This part carries a track sprocket on its hydraulic motor and runs in an outboard bearing; we need 24 a year. Measure outward from the motor shaft's shoulder. The shaft is 32 mm, 57 long, with a 10 × 8 key, 50 long with round ends, that stands 3 mm proud, and an M8 thread in its end. A bolt and a 57 mm washer there must clamp both your part and the bearing's inner ring.

The sprocket is a 12.7 plate whose outer face is level with the shoulder. It has a 90.3 bore and six M8 threads on a 110 circle. The motor's nose, 76 across, sits inside that bore and ends 1.5 short of the shoulder. A 60 mm lip seal runs from 35 to 43, and a 50 × 80 × 16 ball bearing from 44 to 60. Peak torque is 675 N m and the track then pulls 5.9 kN. Sludge gets everywhere inboard of the seal.

The key decides the material. 675 N m at 16 mm radius is 42 kN, on 40 mm of straight key standing 3 mm proud: about 350 MPa. That is too much for soft 304, so the hub is turned from tempered 420 stainless bar, then drilled and broached.

A flange of 134 × 12 mm takes six M8 bolts on the 110 circle. A ring of 90 mm outside and 4 high centres the sprocket in its bore; its 80 mm inside leaves 2 mm round the motor's nose. Outside the flange the hub is 60 mm for the lip seal, then steps at 44 to a 50 mm journal, 0.015 over size, because the bearing's inner ring turns under the load.

The hub ends at 59.5, which is 2.5 mm beyond the shaft, so the washer stays clear of the shaft. A hub that ended at 60, flush with the bearing, would not surely clamp the ring: a bearing's ring may be up to 0.12 mm narrower than 16, and the washer would then stop on the hub. At 59.5 the hub stays at least 0.38 mm short of the washer, which presses on the ring, and the ring on the step at 44; that clamps both. The keyway reaches 19.3 from the axis and leaves 5.1 mm under the bearing at its corners.

The model, in build123d:

```python
"""Sprocket hub. Bore 32 with a DIN 6885 keyway; the journal takes a 6010 bearing, and a lip seal runs behind it."""

import math
from build123d import *

CLEAR = {6: 6.6, 8: 9, 10: 11, 12: 13.5}
JOURNAL_FIT = 0.015
HUB_BOLT_R = 55
HUB_L = 60  # to the bearing's outer face
HUB_END = HUB_L - 0.5  # short of it, so that the washer presses on the bearing's ring
HUB_FLANGE = 12
HUB_KEYWAY = (10, 19.3)  # width, and reach from the axis
CUT = Mode.SUBTRACT
DOWN = (Align.CENTER, Align.CENTER, Align.MAX)


def polar(r, degrees):
    return r * math.cos(math.radians(degrees)), r * math.sin(math.radians(degrees))


def circle_of(r, count, start=0):
    return [polar(r, start + 360 * k / count) for k in range(count)]


def outline(*corners):
    """A face through corners (x, y), or (x, y, radius) where they are rounded."""
    with BuildSketch() as face:
        Polygon(*[c[:2] for c in corners], align=None)
        for x, y, radius in (c for c in corners if len(c) > 2):
            fillet(face.vertices().sort_by_distance((x, y, 0))[0], radius)
    return face.sketch


def half_section(*corners):
    """What a turned piece is revolved from: corners (diameter, z), or (diameter, z, chamfer)."""
    points = [Vector(c[0] / 2, c[1]) for c in corners]
    rim = []
    for k, (corner, p) in enumerate(zip(corners, points)):
        sides = points[k - 1], points[(k + 1) % len(points)]
        rim += [p + (q - p).normalized() * corner[2] for q in sides] if len(corner) > 2 else [p]
    return Plane.XZ * outline(*[(p.X, p.Y) for p in rim])


def bores(d, depth, *places):
    """Plain holes in the open part, each down the z of its place."""
    with Locations(*places):
        Cylinder(d / 2, depth, align=DOWN, mode=CUT)


HUB_BOLTS = circle_of(HUB_BOLT_R, 6)

with BuildPart() as part:
    revolve(half_section((32, 0, 0.5), (80, 0), (80, -4), (90, -4, 0.5), (90, 0), (134, 0, 0.5), (134, HUB_FLANGE, 1), (60, HUB_FLANGE), (60, HUB_L - 16, 1),
                         (50 + JOURNAL_FIT, HUB_L - 16), (50 + JOURNAL_FIT, HUB_END, 0.5), (32, HUB_END, 0.5)), Axis.Z)
    with BuildSketch():
        Rectangle(*HUB_KEYWAY[::-1], align=(Align.MIN, Align.CENTER))
    extrude(amount=HUB_L, mode=CUT)
    bores(CLEAR[8], HUB_FLANGE, *[Pos(x, y, HUB_FLANGE) for x, y in HUB_BOLTS])

result = part.part
```
